We need four a year of the piece that ties a cable hook to the rotary actuator which swings it, on a trencher working on the seabed. The actuator offers a 200 mm face with eight M20 threads on a 150 mm circle that straddle the vertical; the hook is a round tube 114 mm in diameter whose centre line passes through the actuator's axis, square to it and 17° off the vertical, and whose end stops 130 mm from that axis. The cable's centre hangs 828 mm from the axis, and the actuator can twist with 13 kN m.

The tube must be held firmly enough to pass 13 kN m, yet its end cannot reach the bolts. I use one 50 mm S355 plate, flame-cut and drilled, with a slot in which the tube lies.

The slot is 117 mm wide and runs from 130 mm to the plate's edge at 330 mm. A rolled tube may be 1% over its 114 mm, and would then not go into a slot of 114 mm; the 3 mm of play take up that 1.1 mm and the roughness of the flame cut. The tube is centred in the slot before it is welded. The slot's length gives 200 mm of weld along each side of the tube, on both faces. It points 17° off the vertical, as the hook needs, while the eight 22 mm holes stay on the actuator's pattern.

Each prong beside the slot is at least 58 mm wide. The twist equals 15.7 kN at the cable, so the moment at the slot's root is 15.7 x 0.70 = 11 kN m. Shared by prongs 176 mm apart it makes about 21 MPa. The M20 bolts see 22 kN each in shear, or 88 MPa. The plate is symmetrical through its thickness, so it can be turned over for the other hook.

CAD program (CadQuery, mm):

```python
"""Tine hub."""

import math
import cadquery as cq

CLEAR = {3: 3.4, 8: 9, 12: 13.5, 16: 17.5, 20: 22, 24: 26, 36: 39}  # ISO 273 medium holes
TUBE_FIT = 3  # how much wider the slot is than the rolled tube that is welded into it
WRIST_D = 200
TINE_PCD = 150
TINE_T = 50
WRIST_BOLTS = 8
TINE = (114, 10)
HOOK_DROP = 780
HOOK_BEND = 230
TINE_SLOT = (130, 330)


def polar(r, degrees, centre=(0, 0)):
    return centre[0] + r * math.cos(math.radians(degrees)), centre[1] + r * math.sin(math.radians(degrees))


def circle_of(count, diameter, centre=(0, 0), start=None):
    """Points of a bolt circle, which straddle the axes unless a start is given."""
    return [polar(diameter / 2, (180 / count if start is None else start) + 360 * k / count, centre) for k in range(count)]


def heading(a, b):
    return math.degrees(math.atan2(b[1] - a[1], b[0] - a[0]))


SHANK_WAY = 270 - math.degrees(math.asin(HOOK_BEND / HOOK_DROP))

# The outline runs tangentially from the round hub to the two rounded corners, with the shank along x
hub_r = WRIST_D / 2 + 15
corner_r = 20
corner = (TINE_SLOT[1] - corner_r, WRIST_D / 2)
normal = heading((0, 0), corner) + math.degrees(math.acos((hub_r - corner_r) / math.hypot(*corner)))

end = polar(corner_r, 0, corner)
corner_mid = polar(corner_r, normal / 2, corner)
corner_tangent = polar(corner_r, normal, corner)
hub_tangent = polar(hub_r, normal)


def across(point):
    """The same point on the other side of the shank."""
    return point[0], -point[1]


plate = (
    cq.Workplane("XY")
    .moveTo(*end)
    .threePointArc(corner_mid, corner_tangent)
    .lineTo(*hub_tangent)
    .threePointArc((-hub_r, 0), across(hub_tangent))
    .lineTo(*across(corner_tangent))
    .threePointArc(across(corner_mid), across(end))
    .close()
    .extrude(TINE_T / 2, both=True)
)

# the tine lies in its slot
slot = (
    cq.Workplane("XY")
    .center(TINE_SLOT[0] + TINE_SLOT[1] / 2, 0)
    .rect(TINE_SLOT[1], TINE[0] + TUBE_FIT)
    .extrude(TINE_T, both=True)
)
plate = plate.cut(slot).rotate((0, 0, 0), (0, 0, 1), SHANK_WAY)

bolts = (
    cq.Workplane("XY")
    .pushPoints(circle_of(WRIST_BOLTS, TINE_PCD))
    .circle(CLEAR[20] / 2)
    .extrude(TINE_T, both=True)
)

result = plate.cut(bolts)
```
